- A bent plate on a container spreader steers the spreader onto the container. This part stiffens that plate from behind.
- Datum: the twistlock's axis and the underside of the spreader; outward and up are positive.
- Guide plate: 20 mm thick, 220 mm wide. Its outer face is upright at 121 mm, from +165 mm down to about −165 mm. It then flares outward by 30° to its tip at 238 mm out, −370 mm. The bend's radius on this face is 80 mm.
- Four M16 bolt heads on that face: 65 mm to either side of the middle, at +70 and +140 mm. A spanner must reach them.
- Load: 16 kN outward at the tip, a tenth of the lifting gear's weight.
- The next row of containers begins about 490 mm out.
- Outdoors, with daily knocks; 120 a year.

The blow at the tip bends the guide most at its lower bolts, 440 mm higher: 16 kN × 0.44 m = 7 kN·m. The 220 × 20 mm plate alone would see 480 MPa and stay bent. With this rib on its back the stress there is about 175 MPa in S355.

The rib is one flat piece of 20 mm plate along the guide's middle. Its front edge follows the guide's outer face, with the same 80 mm radius at the bend, so the weld runs without a gap from top to tip.

It is 100 mm deep from the bend up to the underside of the spreader. From there it tapers to 30 mm at the top, and below the bend to about 20 mm at the tip, where the moment fades. At its farthest it stands 258 mm out, well clear of the next row. The bolt heads keep about 40 mm to its sides.

The part in CadQuery (millimetres):

```python
"""Side guide rib."""

import math

import cadquery as cq

FOLD = 4  # inside radius of a fold, in thicknesses
SOLE_HALF = 101
LEVER_T = 20
GUIDE_RIB = 100
SIDE_GUIDE_LINE = [(SOLE_HALF + 120, -380), (SOLE_HALF, -170), (SOLE_HALF, 165)]

line = SIDE_GUIDE_LINE

# the face of the folded plate whose metal lies to the right of the line
lean = math.atan2(line[0][0] - line[1][0], line[1][1] - line[0][1])
tip = (line[0][0] + LEVER_T * math.cos(lean), line[0][1] + LEVER_T * math.sin(lean))
knee = (line[1][0] + LEVER_T, line[1][1] + LEVER_T * math.tan(lean / 2))
top = (line[2][0] + LEVER_T, line[2][1])

rib = (
    cq.Workplane("XY")
    .polyline([
        top,
        knee,
        tip,
        (tip[0] + 20, tip[1] + 10),
        (top[0] + GUIDE_RIB, knee[1]),
        (top[0] + GUIDE_RIB, top[1] - 170),
        (top[0] + 30, top[1]),
    ])
    .close()
    .extrude(LEVER_T / 2, both=True)
    .edges("|Z")
    .edges(cq.selectors.NearestToPointSelector((knee[0], knee[1], 0)))
    .fillet(FOLD * LEVER_T)
)

result = rib
```
